This is the left wheel's swinging arm and gear case in a robot cleaner; 100,000 a year. Datum: motor axis at x = y = 0, x rearward, y up, z outward from the motor's face.

- Motor: 27.7 mm can, 10 mm pilot, M2.5 threads at y = ±8.
- Pivot: the same axis, in a 31.2 mm bearing from z = −2.9 to −0.2.
- Gear pins, 3 mm: x = 18 from z = 1, x = 38.8 from z = 3. Gear hubs start at z = 5 and 8.3.
- Axle bush, 10 mm outside: x = 62.8, z = 1 to 7. The gear there has 19.7 mm tip radius.
- Cover: at z = 19, 2.2 mm screws at (−7.7, ±11) and (82.2, ±16.3). It carries the outer pivot, an 8 mm trunnion in a bearing from z = 23 to 25.7, and the axle's second bush, z = 19 to 25.
- Spring: 19 N rearward at (18, 28), z = 18.
- Light barrier: slot at x = −23.8, z = 18, y = −12 to −5; clear after a 22° drop, where a sloped stop meets the line y = −4.5.
- Upper stop: (62.8, 23). Wheel load 15 N at z = 32.

One piece has to hold four gear centres true, swing, and carry the wheel. I mould it in ABS as an open tray, so that pins, bush and gears all drop in from one side.

The outline is a belt round two circles: 17 mm radius at the motor, and 23 mm at the axle, which meets the upper stop and leaves about 1.4 mm round the largest gear. Walls are 1.8 mm and the floor 2 mm.

The pivot costs no extra length: a 31 mm collar, 6 mm deep, surrounds the motor's can. Pins and bush sit in blind seats, 0.05 mm tight, on posts that end 0.2 mm short of the gears' hubs. The floor stays closed under them and keeps the grease in.

Two flat 2 mm plates grow from the rim at z = 17 to 19. The upper one carries a 3 mm eye for the spring. The lower one is the light barrier's flag, and its upper edge is also the drop stop, so one feature does both jobs.

CAD program (CadQuery, mm):

```python
"""Left arm."""

from math import cos, radians, sin, sqrt, tan
import cadquery as cq

WALL, DRAFT, RIB_DRAFT, LEAD_IN, LAND, PLAY, GRIP = 2, 1, 0.6, 0.3, 2.9, 0.2, 0.05
COVE = WALL / 2
PILOT, BOSS = 1.75, 5  # tapping screws
SIDES = (1, -1)
FINE = 0.6
COARSE = 0.8
PIN_D = 3
PIN_Z = (1, 3)
HUB_SUNK = 2
PINION = 12
FIRST = 48
SECOND = 40
OUTPUT = 48
FIRST_X = FINE * (PINION + FIRST) / 2
SECOND_X = FIRST_X + COARSE * (PINION + SECOND) / 2
ARM_L = SECOND_X + COARSE * (PINION + OUTPUT) / 2
WHEEL_MOTOR = (27.7, 32.6, 10, 1.8, 2.3, 8.3, 8)
MOTOR_THREAD = 2.5
ARM_NOSE_R = 17
ARM_TAIL_R = 23
ARM_DEPTH = 19
CASE_WALL = 1.8
COLLAR_D = 31
FIRST_Z = 3
SECOND_Z = 8.3
ARM_SCREWS = [(-7.7, 11), (-7.7, -11), (ARM_L + 19.4, 16.3), (ARM_L + 19.4, -16.3)]
BUSH = (6, 10, 6)
BUSH_Z = 1
LUG, LUG_R, LUG_EYE, FLAG_X, FLAG_Y, GUSSET = (18, 28), 4, 3, -26.5, (-10.5, -4.5), (-4, -16.4)


def slope(angle):
    return tan(radians(angle))


def polar(r, angle):
    return r * cos(radians(angle)), r * sin(radians(angle))


def belt(grow=0):
    """The outline that a band takes round the arm's two ends, drawn at the rim."""
    nose, tail = ARM_NOSE_R + grow, ARM_TAIL_R + grow
    lean = (ARM_NOSE_R - ARM_TAIL_R) / ARM_L
    rise = sqrt(1 - lean**2)
    return (
        cq.Workplane("XY", origin=(0, 0, ARM_DEPTH))
        .moveTo(nose * lean, nose * rise)
        .threePointArc((-nose, 0), (nose * lean, -nose * rise))
        .lineTo(ARM_L + tail * lean, -tail * rise)
        .threePointArc((ARM_L + tail, 0), (ARM_L + tail * lean, tail * rise))
        .close()
    )


def turned(profile, points):
    """A profile of (radius, z) turned about upright axes."""
    solid = cq.Workplane("XZ").polyline(profile).close().revolve(360, (0, 0), (0, 1)).val()
    return cq.Workplane("XY").pushPoints(points).eachpoint(lambda loc: solid.moved(loc), True)


def posts(points, d, z0, z1, draft=RIB_DRAFT):
    return turned([(0, z0), (d / 2, z0), (d / 2 - abs(z1 - z0) * slope(draft), z1), (0, z1)], points)


def bores(points, d, z0, z1, draft=0):
    """Holes with a lead-in at their mouth, z0."""
    step = LEAD_IN if z1 > z0 else -LEAD_IN
    return turned(
        [(0, z0), (d / 2 + LEAD_IN, z0), (d / 2, z0 + step), (d / 2 - abs(z1 - z0) * slope(draft), z1), (0, z1)],
        points,
    )


def pilots(points, d, z0, z1):
    """Drafted holes for tapping screws, true to size half way down."""
    return bores(points, d + abs(z1 - z0) * slope(RIB_DRAFT), z0, z1, RIB_DRAFT)


def seats(points, d, mouth, end):
    """Fitting bores: a straight land, reached by a drafted mouth."""
    start = end + LAND
    r = d / 2 + (mouth - start - LEAD_IN) * slope(RIB_DRAFT)
    return turned(
        [(0, mouth), (r + LEAD_IN, mouth), (r, mouth - LEAD_IN), (d / 2, start), (d / 2, end), (0, end)],
        points,
    )


first, second, axle, rim = [(FIRST_X, 0)], [(SECOND_X, 0)], [(ARM_L, 0)], ARM_DEPTH

body = belt().extrude(-rim, taper=DRAFT)
body = body.union(posts(ARM_SCREWS[2:], BOSS + 1, rim, 0, DRAFT))

# The flag for the drop sensor is also the arm's lower stop
flag = (
    cq.Workplane("XY", origin=(0, 0, rim - WALL))
    .polyline([(FLAG_X, FLAG_Y[0]), (FLAG_X + 4.5, FLAG_Y[0]), GUSSET, (GUSSET[0], FLAG_Y[1]), (FLAG_X, FLAG_Y[1])])
    .close()
    .extrude(WALL)
    .edges("|Z")
    .edges("<X")
    .fillet(1)
)
room = belt(-CASE_WALL).extrude(WALL - rim, taper=DRAFT).faces("<Z").edges().fillet(COVE)
body = (
    body.union(flag)
    .cut(room)
    .union(posts(ARM_SCREWS[:2], BOSS + 0.5, WALL, rim))
    .cut(pilots(ARM_SCREWS, PILOT, rim, WALL + 2))
)

# The collar round the motor is the inner pivot
motor_room = posts([(0, 0)], WHEEL_MOTOR[0] + 0.5, -6, 0).faces(">Z").edges().fillet(CASE_WALL / 2)
motor_screws = [polar(WHEEL_MOTOR[6], s * 90) for s in SIDES]
body = (
    body.union(posts([(0, 0)], COLLAR_D, 0, -6))
    .cut(motor_room)
    .cut(bores([(0, 0)], WHEEL_MOTOR[2] + 0.1, 0, WALL))
    .cut(posts(motor_screws, MOTOR_THREAD + 0.3, 0, WALL, 0))
)

# Seats of pins and bush
body = (
    body.union(posts(first, PIN_D + 2 * WALL, WALL, FIRST_Z + HUB_SUNK - PLAY))
    .union(posts(second, PIN_D + 2 * WALL, WALL, SECOND_Z - PLAY))
    .cut(seats(first, PIN_D - GRIP, FIRST_Z + HUB_SUNK - PLAY, PIN_Z[0]))
    .cut(seats(second, PIN_D - GRIP, SECOND_Z - PLAY, PIN_Z[1]))
    .union(posts(axle, BUSH[1] + 2 * CASE_WALL, WALL, BUSH_Z + BUSH[2]))
    .cut(seats(axle, BUSH[1] - GRIP, BUSH_Z + BUSH[2], BUSH_Z))
)
feet = cq.selectors.BoxSelector(
    (FIRST_X - 4, -7.5, WALL - 0.1), (ARM_L + 7.5, 7.5, WALL + 0.1), boundingbox=True
)
body = body.edges(feet).fillet(CASE_WALL / 2)

# Eye for the spring
lug = (
    cq.Workplane("XY", origin=(0, 0, rim - WALL))
    .polyline(
        [
            (LUG[0] - 7, ARM_NOSE_R),
            (LUG[0] + 6, ARM_NOSE_R + 1.5),
            (LUG[0] + LUG_R, LUG[1] - LUG_R),
            (LUG[0] + LUG_R, LUG[1] + LUG_R),
            (LUG[0] - LUG_R, LUG[1] + LUG_R),
        ]
    )
    .close()
    .extrude(WALL)
)
lug = lug.edges("|Z").edges(">Y").edges(">X").fillet(2)
lug = lug.edges("|Z").edges(">Y").edges("<X").fillet(3)
body = body.union(lug).cut(posts([LUG], LUG_EYE, rim - WALL, rim, 0))

result = body
```
